A pinion runs along a rack under a drive plate, and hands or loose leads could be drawn in. The pinion must be shielded on the side away from the rack and at both ends.

Datum: the pinion's axis, x = 0 and y = 0, and the plate's underside, z = 0. The rack runs along y.

- Pinion: 34.8 mm across the tips, z = -9 to -31 mm; its screw head ends at z = -37 mm.
- Rack: tooth tips at x = -14.4 mm.
- The beam below moves past at z = -42 mm.
- Threads in the plate: M4 at x = 38, y = ±20 mm. The plate ends at x = 45 mm.
- Sunk screw heads, 13.4 mm across, at x = 34.8, y = ±34.8 mm must stay accessible.
- Oil and stone dust; no load beyond a knock.
- 600 a year.

A knock is the only load, so 1.5 mm DC01 sheet will do, laser-cut and folded in one piece.

A tab lies under the plate and takes two M4 screws. It is 54 mm wide and so passes between the sunk screw heads. From it a wall turns down at x = 24 mm, which leaves 6.6 mm to the tooth tips. The wall ends at z = -40 mm: below the pinion's screw, and 2 mm above the passing beam.

Two end flaps fold in round the pinion and reach to x = -9.5 mm. They stop about 5 mm short of the rack's teeth, so they close most of the entry on both sides and never touch. Their free corners have a 3 mm radius. The flaps start below the upper bend, so the folds don't run into each other.

CAD program (build123d, mm):

```python
"""Pinion guard. Hangs under the drive plate; its ends fold in round the pinion.

Here z = 0 is the plate's upper face, 12 above the brief's datum: the plate's underside lies at z = -12.
"""

from build123d import *

DOWN = (0, 0, -1)
RIGHT = (1, 0, 0)
LEFT = (-1, 0, 0)
FRONT = (0, -1, 0)
HIGH = (Align.CENTER, Align.CENTER, Align.MAX)
CUT = Mode.SUBTRACT
PM = (1, -1)
CLEAR = {3: 3.4, 4: 4.5, 5: 5.5, 6: 6.6, 8: 9, 10: 11, 12: 13.5}
COVER_T = 1.5
DRIVE_PLATE_W = 90
DRIVE_PLATE_T = 12
PINION_GUARD_X, PINION_GUARD_W, PINION_GUARD_H, PINION_GUARD_END = 24, 54, 40, 35


def facing(way, points):
    """Places on a face that looks along way."""
    return [Location(Plane(point, z_dir=way)) for point in points]


def sunk(places, depth):
    return [place * Pos(0, 0, -depth) for place in places]


def drilled(places, d, depth):
    with Locations(*places):
        Cylinder(d / 2, depth, align=HIGH, mode=CUT)


def outline(points, plane=Plane.XY):
    """A sketch through corners (x, y) or (x, y, radius)."""
    with BuildSketch() as sketch:
        Polygon(*[p[:2] for p in points], align=None)
        for x, y, radius in (p for p in points if len(p) == 3):
            fillet(sketch.vertices().sort_by_distance((x, y, 0))[0], radius)
    face = sketch.sketch.face()
    return plane * (face if face.normal_at().Z > 0 else -face)


def bent(points, t, r, plane=Plane.XY):
    """The section of a sheet that lies to the left of a line of corners, bent to the inner radius r."""
    corners = [Vector(*p) for p in points]
    runs = [(b - a).normalized() for a, b in zip(corners, corners[1:])]
    near, far = [], []
    for corner, before, after in zip(corners, [runs[0], *runs], [*runs, runs[-1]]):
        normal = Vector(-before.Y - after.Y, before.X + after.X) * (t / (1 + before.dot(after)))
        turn = before.cross(after).Z
        radii = [(), ()] if abs(turn) < 1e-9 else [(r + t,), (r,)] if turn > 0 else [(r,), (r + t,)]
        near.append((corner.X, corner.Y, *radii[0]))
        far.append((corner.X + normal.X, corner.Y + normal.Y, *radii[1]))
    return outline(near + far[::-1], plane)


def flange(edge, width, angle, t, r, shape):
    """Bends a flap up from a sheet's edge (x along it, y outward) and gives the flap's own plane."""
    axis = Axis(edge.from_local_coords((0, 0, t + r)), edge.x_dir)
    revolve(outline([(-width / 2, 0), (width / 2, 0), (width / 2, t), (-width / 2, t)], edge * Plane.XZ.location), axis, angle)
    flap = Plane(edge.location * Pos(0, 0, t + r) * Rot(angle, 0, 0) * Pos(0, 0, -t - r))
    extrude(outline(shape, flap), t)
    return flap


ACROSS_Y = Plane((0, 0, 0), x_dir=RIGHT, z_dir=FRONT)  # sketch x, z; thickness toward -y
PINION_GUARD_SCREWS = facing(DOWN, [(38, j * 20, -DRIVE_PLATE_T) for j in PM])

t, top, depth = COVER_T, -DRIVE_PLATE_T, PINION_GUARD_END - 2 * COVER_T
length = PINION_GUARD_H - 4 * t
with BuildPart() as guard:
    extrude(bent([(DRIVE_PLATE_W / 2, top), (PINION_GUARD_X, top), (PINION_GUARD_X, top - PINION_GUARD_H)], t, t, ACROSS_Y), PINION_GUARD_W / 2, both=True)
    for j in PM:
        edge = Plane((PINION_GUARD_X + t, j * PINION_GUARD_W / 2, top - PINION_GUARD_H + length / 2), x_dir=(0, 0, j), z_dir=LEFT)
        flange(edge, length, 90, t, t, [(-length / 2, 0), (length / 2, 0), (length / 2, depth, 3), (-length / 2, depth, 3)])
    drilled(sunk(PINION_GUARD_SCREWS, -t), CLEAR[4], t)

result = guard.part
```
